The tray is the lower bodywork round a robot's disinfectant tank; 100 a year. Origin: mid-wheelbase, centreline, tray's underside; x rearward, y to the far side, mm.

- Deck below, flat to y ±218: M6 at x ±140, ±250, y ±100; M5 at x −205, −25, 155, y ±150, and x 264, 312, y −25. Openings at x −185 to −45 and 175 to 315, y ±135 to ±202.
- Cable pipes, 30 grommets: (−320, −100), (200, 30).
- Hoops inside, outer faces at y ±223.5: M5 at x −220, 145, 277, z 16, 104.
- Front face at x −355, M5 threads: y ±90, z 25, 110; y ±202, z 100, 122. Grommets at z 75: 22 at y 0, 30 at y 45.
- Load on the walls, through hoops and front face: sprayer, tower and lamps, under 20 kg. The hoops' feet end at z 6, clear of the floor.
- Rear cover, 140 high, laps the sides: M4 threads at x 357, z 49, 115.
- Near side: M25 elbow, x 328, z 24. Far side: 22 mm button, x 318, z 85.
- Spills must drain clear of plugs below x −250, 85, 250, y ±197.

The deck carries the tank, and the tray catches drips, but its walls also carry the hoops and the tower. Take 20 kg at 3 g, all on two hoops: 147 N a post. The wall's middle stands 6.25 mm outside the deck's flat top, so over 100 mm of fold the sheet bends at 147 × 6.25 / (100 × 1.5² / 6) = 24.5 MPa, and 5052-H32 yields at about 160 MPa. 1.5 mm 5052 sheet is enough, laser-cut with every opening and folded up at the front and both sides to 140 mm, the rear cover's height. The rear stays open, so hoses can be connected before the cover goes on.

The walls stand 450 mm apart outside, which puts their inner faces against the hoops. At the front corners the walls run on past their bends to close the gaps.

Where a screw goes through into a neighbour, the hole is a clearance hole: 6.6 mm for the posts, 5.5 mm for the hoops and deck. Where the tray itself must hold a thread, the hole takes a clinch nut: eight M5 in front, four M4 at the rear. Panel parts get 0.3 mm of play.

Four 8 mm drains lie near the side walls at x −155 and 195, over the deck's openings and 55 mm or more from the plugs' centres.

The model, in CadQuery:

```python
"""Tray. Here z is measured from the ground: the tray's underside, the brief's z = 0, lies at 310."""

import cadquery as cq

PANEL = 1.5
PANEL_HOLE_D = 22.3  # for 22 mm panel parts
PANEL_PLAY = 0.3  # of other panel holes over the threads that pass through them
POSTS = [(x, y) for y in (-100, 100) for x in (-250, -140, 140, 250)]
DECK_TOP = 310
RISERS = [(-320, -100), (200, 30)]
RISER_D = 30
TRAY_FRONT, TRAY_END, TRAY_Y, TRAY_TOP = -355, 368, 225, 450
TRAY_FLOOR = DECK_TOP + PANEL
REAR_SCREW_X = 357
REAR_SCREW_Z = (359, 425)
REAR_STOP_AT = (318, 395)  # x and z of the button in the far wall
HOOP_X = (-220, 145, 277)
HOOP_Y = TRAY_Y - PANEL
HOOP_SCREW_Z = (326, 414)
SHELF_SCREWS = [(x, y) for y in (-150, 150) for x in (-205, -25, 155)]
FLOOR_DRAINS, FLOOR_DRAIN_D = [(x, y) for y in (-190, 190) for x in (-155, 195)], 8  # clear of the wheel modules' plugs
SOLENOID_AT = (288, -25)
PIPE_EARS = [(-24, 0), (24, 0)]
ELBOW_AT = (328, 334)
ELBOW_D = 25
LAMP_Y = 202
LAMP_SCREW_Z = (410, 432)
STAY_Y = 90
STAY_SCREW_Z = (335, 420)
TOWER_WAY_Z = 385
TOWER_WAY_D = 22
BOARD_WAY_Y = 45
BOARD_WAY_D = 30
CLEAR = {3: 3.4, 4: 4.5, 5: 5.5, 6: 6.6, 8: 9.0}
CLINCH = {3: (4.2, 6.3, 1.5), 4: (5.4, 7.9, 2), 5: (6.4, 8.7, 2)}  # hole, body, height
SIDES = (-1, 1)


def shifted(origin, points):
    return [(origin[0] + x, origin[1] + y) for x, y in points]


def slab(x0, x1, y0, y1, z0, z1):
    return cq.Workplane("XY", origin=(x0, y0, z0)).box(x1 - x0, y1 - y0, z1 - z0, centered=False)


PANEL_BEND = 2 * PANEL  # outer radius
TRAY_FLOOR_SCREWS = [*SHELF_SCREWS, *shifted(SOLENOID_AT, PIPE_EARS)]
TRAY_FRONT_SCREWS = [*((side * STAY_Y, z) for side in SIDES for z in STAY_SCREW_Z), *((side * LAMP_Y, z) for side in SIDES for z in LAMP_SCREW_Z)]

x, y = TRAY_FRONT + PANEL_BEND, TRAY_Y - PANEL_BEND
bend_top = DECK_TOP + PANEL_BEND
front_inside = TRAY_FRONT + PANEL

# floor and side walls
tray = (
    cq.Workplane("YZ", origin=(x + 1, 0, 0))
    .moveTo(TRAY_Y, TRAY_TOP)
    .lineTo(TRAY_Y, bend_top)
    .tangentArcPoint((y, DECK_TOP), relative=False)
    .lineTo(-y, DECK_TOP)
    .tangentArcPoint((-TRAY_Y, bend_top), relative=False)
    .lineTo(-TRAY_Y, TRAY_TOP)
    .lineTo(-HOOP_Y, TRAY_TOP)
    .lineTo(-HOOP_Y, bend_top)
    .tangentArcPoint((-y, TRAY_FLOOR), relative=False)
    .lineTo(y, TRAY_FLOOR)
    .tangentArcPoint((HOOP_Y, bend_top), relative=False)
    .lineTo(HOOP_Y, TRAY_TOP)
    .close()
    .extrude(TRAY_END - x - 1)
    .union(slab(x, TRAY_END, -y, y, DECK_TOP, TRAY_FLOOR))
)

# front wall, with wings that close the corners above the bends
front = (
    cq.Workplane("XZ")
    .moveTo(TRAY_FRONT, TRAY_TOP)
    .lineTo(TRAY_FRONT, bend_top)
    .tangentArcPoint((x, DECK_TOP), relative=False)
    .lineTo(x + 1, DECK_TOP)
    .lineTo(x + 1, TRAY_FLOOR)
    .lineTo(x, TRAY_FLOOR)
    .tangentArcPoint((front_inside, bend_top), relative=False)
    .lineTo(front_inside, TRAY_TOP)
    .close()
    .extrude(y - 1, both=True)
)
wing_y = y - 1 + PANEL + 0.5
tray = (
    tray.union(front)
    .union(slab(TRAY_FRONT, front_inside, -wing_y, wing_y, bend_top + PANEL, TRAY_TOP))
    .union(slab(TRAY_FRONT, x + 1, HOOP_Y, TRAY_Y, bend_top + PANEL, TRAY_TOP))
    .union(slab(TRAY_FRONT, x + 1, -TRAY_Y, -HOOP_Y, bend_top + PANEL, TRAY_TOP))
)

# holes through both side walls
tray = (
    tray.copyWorkplane(cq.Workplane("XZ"))
    .pushPoints([(hoop, z) for hoop in HOOP_X for z in HOOP_SCREW_Z])
    .circle(CLEAR[5] / 2)
    .cutThruAll()
    .pushPoints([(REAR_SCREW_X, z) for z in REAR_SCREW_Z])
    .circle(CLINCH[4][0] / 2)
    .cutThruAll()
)

# holes in one side wall
tray = (
    tray.copyWorkplane(cq.Workplane("XZ", origin=(0, -HOOP_Y, 0)))
    .pushPoints([ELBOW_AT])
    .circle((ELBOW_D + PANEL_PLAY) / 2)
    .cutBlind(PANEL)
    .copyWorkplane(cq.Workplane("XZ", origin=(0, TRAY_Y, 0)))
    .pushPoints([REAR_STOP_AT])
    .circle(PANEL_HOLE_D / 2)
    .cutBlind(PANEL)
)

# holes in the front wall
tray = (
    tray.copyWorkplane(cq.Workplane("YZ", origin=(TRAY_FRONT, 0, 0)))
    .pushPoints(TRAY_FRONT_SCREWS)
    .circle(CLINCH[5][0] / 2)
    .cutBlind(PANEL)
    .pushPoints([(0, TOWER_WAY_Z)])
    .circle(TOWER_WAY_D / 2)
    .cutBlind(PANEL)
    .pushPoints([(BOARD_WAY_Y, TOWER_WAY_Z)])
    .circle(BOARD_WAY_D / 2)
    .cutBlind(PANEL)
)

# holes in the floor
tray = (
    tray.copyWorkplane(cq.Workplane("XY", origin=(0, 0, DECK_TOP)))
    .pushPoints(POSTS)
    .circle(CLEAR[6] / 2)
    .cutBlind(PANEL)
    .pushPoints(RISERS)
    .circle(RISER_D / 2)
    .cutBlind(PANEL)
    .pushPoints(TRAY_FLOOR_SCREWS)
    .circle(CLEAR[5] / 2)
    .cutBlind(PANEL)
    .pushPoints(FLOOR_DRAINS)
    .circle(FLOOR_DRAIN_D / 2)
    .cutBlind(PANEL)
)

result = tray
```
